Three planet gears share the load in each hip and knee drive of a humanoid robot, between a sun of 18 teeth and a fixed ring gear of 108, both of module 0.8 with a 20° pressure angle. Each planet turns on a needle bearing, 10 x 14 x 15 mm, whose pin lies 25.2 mm from the drive's axis, and runs in grease between two bronze washers 15.2 mm apart. The drive gives 340 N m at its peak, in both directions and with shocks from walking; a robot has four such drives, so 600 planets are needed a year.

The neighbours settle the tooth count: (108 - 18) / 2 = 45, which gives a pitch diameter of 36 mm and fits the 25.2 mm centre distance.

Each pin carries 340 / 3 / 0.0252 = 4.5 kN, half from the sun and half from the ring. One tooth therefore sees 2.25 kN. With a form factor of 0.4, its root bends at 2,250 / (15 x 0.8 x 0.4) = 469 MPa, and the load reverses on every turn. That calls for a hard surface on a tough core: 16MnCr5, hobbed, case-hardened and ground.

The gear is 15 mm wide, which uses the room between the washers and leaves 0.2 mm of play. The teeth are thinned by 0.06 mm for backlash.

The needle cup is pressed into a plain 14 mm bore with a lead-in at one end. Between bore and tooth roots remain 10 mm of steel, so the press fit hardly swells the teeth.

The part in CadQuery (millimetres):

```python
"""Planet."""

import math
import cadquery as cq

LEAD_IN = 0.3  # chamfer on seats and spigots
MODULE = 0.8
PLANET_TEETH = 45
BACKLASH = 0.06
GEAR_WIDTH = 15
PLANET_BEARING = (10, 14, 15)


def polar(radius, angle):
    return radius * math.cos(math.radians(angle)), radius * math.sin(math.radians(angle))


def gear(teeth, tip, root, thinner):
    """Involute teeth of 20 degrees, the first on the x axis; tip and root in modules from the pitch circle."""
    pitch = MODULE * teeth / 2
    base, outer, inner = pitch * math.cos(math.radians(20)), pitch + tip * MODULE, pitch - root * MODULE
    involute = lambda r: math.tan(math.acos(base / r)) - math.acos(base / r)
    half = lambda r: math.degrees((math.pi * MODULE / 2 - thinner) / (2 * pitch) + involute(pitch) - involute(r))
    flank = (2 * inner + outer) / 3
    outline = cq.Workplane("XY").moveTo(*polar(inner, -half(inner)))
    for k in range(teeth):
        middle = 360 * k / teeth
        if k > 0:
            outline = outline.lineTo(*polar(inner, middle - half(inner)))
        outline = (
            outline.threePointArc(polar(flank, middle - half(flank)), polar(outer, middle - half(outer)))
            .lineTo(*polar(outer, middle + half(outer)))
            .threePointArc(polar(flank, middle + half(flank)), polar(inner, middle + half(inner)))
        )
    return outline.close()


result = (
    gear(PLANET_TEETH, 1, 1.25, BACKLASH)
    .extrude(GEAR_WIDTH)
    .faces(">Z")
    .workplane(origin=(0, 0, GEAR_WIDTH))
    .cskHole(PLANET_BEARING[1], PLANET_BEARING[1] + 2 * LEAD_IN, 90)
)
```
